This block is the air cylinder of a gripper and its mount on the robot. x is the bore axis, with the rear face at 33.
A 24.7 mm piston, 5.8 thick with its washer, strokes 19.7 mm at up to 8 bar. Its 10 mm rod leaves forward through a 12×4 bush and a 9.75×1.8 O-ring; a crosshead lands at x=−6.5.
The cover's 24.95 spigot is 3.2 long; its 40×25.8×2.5 flange seats at x=30.4 with M3 at y=±15.5, z=±4.6.
Two 9 mm plates lie on z=±8, their rear edges at x=0: M4 at (−4, ±17), 3 mm dowels at (−2.5, ±22.5).
Add two M5 air elbows with 14 mm hexagons and 0.5 mm throttles on one side, two 4 mm magnetic switches, and M3 clamp threads at x=3 and 11, y=19 and −11.
Robot holes: rear, M5 and 4 mm pins on the diagonals of 40×24; both sides, M5 at x=17.7, 5 mm pins at x=9.2, z=±8.
600 a year.

Seal life and light weight point to aluminium 6061-T6, hard anodised. At 600 a year it is milled from bar, because a casting would still need every bore and hole cut.

The 25 mm bore starts at x = 1.3. With the cover in, 25.9 mm remain for 5.8 of piston with washer and 19.7 of stroke, so 0.2 mm stays free at each end. A 30° lead helps the seals in.

The 16 mm nose holds the bush and, behind it, a closed seal groove 2.2 wide between 0.8 mm walls.

The switch slots leave 1.3 mm of wall to the bore. At 8 bar that is 0.8 × 12.5 / 1.3 = 7.7 MPa.

Drillings of 1.2 mm lead from the ports to the ends of the bore; the front one slants 24° to get there. On the port side the pin holes are only 3.5 mm deep, to stay clear of a clamp thread. The top face has two further M4 ports for plugs.

The elbows' hexagons get in the way of two of the mounts. The rear one's corners reach 7.65 mm from x = 25.7, so they can stand 0.35 mm past the rear face: a rear adapter wider than the body needs a 1 mm relief beside them. The front one is centred 8.2 mm from the pin holes on its side and overlaps them by at least 1.3 mm, so the robot cannot hold that side with the elbows in. To mount there, take them off, plug the M5 ports flush and feed the M4 ports in the top through 0.5 mm throttles; the clamp over the front M4 port must come off too.

The model, in FreeCAD:

```python
"""Body."""

import math

import FreeCAD as App
import Part
from FreeCAD import Vector

EDGE = 0.3  # broken edges and lead-ins
REAM_STOCK = 0.2
PITCH = {3: 0.5, 4: 0.7, 5: 0.8, 8: 1.25}  # ISO 261 coarse
BODY_L, BODY_W, BODY_H = 33, 50, 34
NOSE_L, NOSE_H = 6.5, 16
SEAM = 0.1  # gap behind the cheek plates, which their dowels alone locate
BORE_D, BORE_LEAD = 25, 0.6  # cylinder, with a 30 degree lead for the seals
ROD_HOLE_D = 10.2
ROD_BUSH_D = 12
ROD_BUSH_L = 4
GLAND_D, GLAND_W, GLAND_WALL = 13, 2.2, 0.8  # closed groove for the 9.75 x 1.8 rod seal
GLAND_X = -NOSE_L + ROD_BUSH_L + GLAND_WALL
BORE_FLOOR_X = GLAND_X + GLAND_W + GLAND_WALL
SLOT_D, SLOT_MOUTH, SLOT_Y, SLOT_Z = 4, 3.2, 3, 15.5  # C-slots for 4 mm magnetic switches
PORT_D, PORT_THREAD_L, PORT_L = 5, 5.2, 6.5  # M5 air ports
PORT_XS = (7.5, 25.7)  # closes, opens
FEED_D, FEED_L, FEED_OFFSET = 1.2, 14.3, 1.3  # drillings from the ports to the ends of the bore
FEED_SLANTS = (24, 0)  # toward the nose; all drillings end beyond the reach of the piston's groove
FEEDS = [
    (Vector(x + FEED_OFFSET, BODY_W / 2, 0), Vector(math.sin(math.radians(a)), math.cos(math.radians(a)), 0))
    for x, a in zip(PORT_XS, FEED_SLANTS)
]
PLUG_XS, PLUG_Y = (3.8, 28.2), 9  # plugged M4 ports in the top face
PLUG_THREAD_L, PLUG_HOLE_L, PLUG_FEED_L, PLUG_FEED_XS = 4.1, 5.2, 9.5, (3, 27.3)
SIDE_PIN_X, SIDE_THREAD_X, SIDE_HOLE_Z = 9.2, 17.7, 8  # 5 H7 and M5 in both narrow sides
MOUNT_THREAD_L, MOUNT_HOLE_L, MOUNT_PIN_L, MOUNT_PILOT_L = 8, 9.5, 6, 7
PORT_SIDE_PIN_L, PORT_SIDE_PILOT_L = 3.5, 4  # for short centring sleeves; they end 0.8 before the far clamp's thread
SIDE_PIN_DEPTHS = {1: (PORT_SIDE_PIN_L, PORT_SIDE_PILOT_L), -1: (MOUNT_PIN_L, MOUNT_PILOT_L)}
LOCATING_LEAD = 0.1
REAR_HOLE_Y, REAR_HOLE_Z = 20, 12  # two M5 and two 4 H7 on the diagonals
PLATE_SCREW_X, PLATE_SCREW_Y = -4, 17
DOWEL_X = -2.5
DOWEL_Y = 22.5
DOWEL_SEAT = 2.99
COVER_W, COVER_H, COVER_T, COVER_R, COVER_SLOPE = 40, 25.8, 2.5, 4.5, 15  # its flange, let into the rear face
COVER_GAP = 0.1  # round the flange, and below the mounting face
COVER_SCREWS = [(s * 15.5, t * 4.6) for s in (1, -1) for t in (1, -1)]
COVER_THREAD_L = 6.5
COVER_HOLE_L = 7.5
POCKET_X = BODY_L - COVER_GAP - COVER_T
CLAMP_X, CLAMP_YS = 7, (13, -17)
CLAMP_SCREWS = ((-4, 6), (4, 6))
CLAMP_THREAD_L, CLAMP_HOLE_L = 6, 6.8
CLAMP_HOLES = [(CLAMP_X + dx, y + dy) for y in CLAMP_YS for dx, dy in CLAMP_SCREWS]
SIDES = (1, -1)  # far, near
X, Y, Z = Vector(1, 0, 0), Vector(0, 1, 0), Vector(0, 0, 1)


def mirrored(x, y):
    return [(x, s * y) for s in SIDES]


def cut_corners(length, width, corner):
    """A rectangle about the origin with its corners cut off, anticlockwise."""
    a, b = length / 2, width / 2
    half = [(a - corner, -b), (a, corner - b), (a, b - corner), (a - corner, b)]
    return half + [(-x, -y) for x, y in half]


def cover_outline(gap=0):
    """The rear cover's flange, or with a gap its pocket, anticlockwise."""
    slope, crown, end = math.radians(COVER_SLOPE), COVER_H / 2 + gap, COVER_W / 2 + gap
    apex = crown / math.cos(slope)
    ear = apex - end * math.tan(slope)
    half = [(end, -ear, COVER_R + gap), (end, ear, COVER_R + gap), (0, apex, crown)]
    return half + [(-x, -y, r) for x, y, r in half]


BODY_OUTLINE = cut_corners(BODY_W, BODY_H, EDGE)


def outline(points, x):
    """The face across the x axis within corner points, each rounded to its radius."""
    corners = []
    for before, at, after in zip(points[-1:] + points[:-1], points, points[1:] + points[:1]):
        here, radius = Vector(x, at[0], at[1]), at[2]
        u = (Vector(x, before[0], before[1]) - here).normalize()
        v = (Vector(x, after[0], after[1]) - here).normalize()
        half = u.getAngle(v) / 2
        reach = radius / math.tan(half)
        middle = here + (u + v).normalize() * (radius * (1 / math.sin(half) - 1))
        corners.append((here + u * reach, middle, here + v * reach))
    edges = []
    for corner, following in zip(corners, corners[1:] + corners[:1]):
        edges.append(Part.Arc(*corner).toShape())
        edges.append(Part.LineSegment(corner[2], following[0]).toShape())
    return Part.Face(Part.Wire(edges))


def polygon(points):
    return Part.Face(Part.makePolygon(points + points[:1]))


def both_halves(half):
    """A profile symmetric about its first axis, from the points of one half."""
    return half + [(a, -b) for a, b in reversed(half)]


def drilling(d, depth, mouth, out):
    """A plain hole, with out pointing out of the metal."""
    return Part.makeCylinder(d / 2, depth, mouth, out * -1)


def lead_in_hole(d, depth, mouth, out, lead=EDGE):
    r = d / 2 + lead
    return [drilling(d, depth, mouth, out), Part.makeCone(r, 0, r, mouth, out * -1)]


def locating_hole(d, seat_l, pilot_l, mouth, out):
    return lead_in_hole(d, seat_l, mouth, out, LOCATING_LEAD) + [drilling(d - REAM_STOCK, pilot_l, mouth, out)]


def tapped_hole(d, thread_l, hole_l, mouth, out):
    return [drilling(d, thread_l, mouth, out), drilling(d - PITCH[d], hole_l, mouth, out)]


top, side = BODY_H / 2, BODY_W / 2
body = polygon([Vector(-NOSE_L, y, z) for y, z in BODY_OUTLINE]).extrude(X * (NOSE_L + BODY_L))

# steps for the cheek plates, and the rear edges
profile = both_halves([
    (-NOSE_L, NOSE_H / 2), (SEAM, NOSE_H / 2), (SEAM, top), (BODY_L - EDGE, top), (BODY_L, top - EDGE),
])
body = body.common(polygon([Vector(x, -side, z) for x, z in profile]).extrude(Y * BODY_W))
plan = both_halves([(-NOSE_L, side), (BODY_L - EDGE, side), (BODY_L, side - EDGE)])
body = body.common(polygon([Vector(x, y, -top) for x, y in plan]).extrude(Z * BODY_H))

body = body.cut(outline(cover_outline(COVER_GAP), POCKET_X).extrude(X * (BODY_L - POCKET_X)))

# bore, rod hole, gland and bush seat
bore, hole, seat = BORE_D / 2, ROD_HOLE_D / 2, ROD_BUSH_D / 2
bore_profile = [
    (-NOSE_L, 0), (POCKET_X, 0), (POCKET_X, bore + BORE_LEAD * math.tan(math.radians(30))), (POCKET_X - BORE_LEAD, bore),
    (BORE_FLOOR_X, bore), (BORE_FLOOR_X, hole),
    (GLAND_X + GLAND_W, hole), (GLAND_X + GLAND_W, GLAND_D / 2), (GLAND_X, GLAND_D / 2), (GLAND_X, hole),
    (ROD_BUSH_L - NOSE_L, hole), (ROD_BUSH_L - NOSE_L, seat), (EDGE - NOSE_L, seat), (-NOSE_L, seat + EDGE),
]
body = body.cut(polygon([Vector(x, y, 0) for x, y in bore_profile]).revolve(Vector(0, 0, 0), X, 360))

holes = []
for y, z in COVER_SCREWS:
    holes += tapped_hole(3, COVER_THREAD_L, COVER_HOLE_L, Vector(POCKET_X, y, z), X)

for s in SIDES:  # switch slots
    holes.append(Part.makeCylinder(SLOT_D / 2, BODY_L, Vector(0, s * SLOT_Y, SLOT_Z), X))
    holes.append(Part.makeBox(BODY_L, SLOT_MOUTH, SLOT_D, Vector(0, s * SLOT_Y - SLOT_MOUTH / 2, SLOT_Z)))

for s in SIDES:  # mounting holes in the sides and the rear
    for t in SIDES:
        holes += tapped_hole(5, MOUNT_THREAD_L, MOUNT_HOLE_L, Vector(SIDE_THREAD_X, s * side, t * SIDE_HOLE_Z), Y * s)
        holes += locating_hole(5, *SIDE_PIN_DEPTHS[s], Vector(SIDE_PIN_X, s * side, t * SIDE_HOLE_Z), Y * s)
    holes += tapped_hole(5, MOUNT_THREAD_L, MOUNT_HOLE_L, Vector(BODY_L, s * REAR_HOLE_Y, s * REAR_HOLE_Z), X)
    holes += locating_hole(4, MOUNT_PIN_L, MOUNT_PILOT_L, Vector(BODY_L, s * REAR_HOLE_Y, -s * REAR_HOLE_Z), X)

for x in PORT_XS:  # air ports
    holes += tapped_hole(PORT_D, PORT_THREAD_L, PORT_L, Vector(x, side, 0), Y)
for mouth, out in FEEDS:
    holes.append(drilling(FEED_D, FEED_L, mouth, out))
for x in PLUG_XS:
    holes += tapped_hole(4, PLUG_THREAD_L, PLUG_HOLE_L, Vector(x, PLUG_Y, top), Z)
for x in PLUG_FEED_XS:
    holes.append(drilling(FEED_D, PLUG_FEED_L, Vector(x, PLUG_Y, top), Z))
for x, y in CLAMP_HOLES:
    holes += tapped_hole(3, CLAMP_THREAD_L, CLAMP_HOLE_L, Vector(x, y, top), Z)

# screws and dowels of the cheek plates
for x, y in mirrored(PLATE_SCREW_X, PLATE_SCREW_Y):
    holes.append(drilling(4, NOSE_H, Vector(x, y, NOSE_H / 2), Z))
for x, y in mirrored(DOWEL_X, DOWEL_Y):
    for s in SIDES:
        holes += lead_in_hole(DOWEL_SEAT, NOSE_H / 2, Vector(x, y, s * NOSE_H / 2), Z * s)

result = body.cut(holes).removeSplitter()
Part.show(result)
```
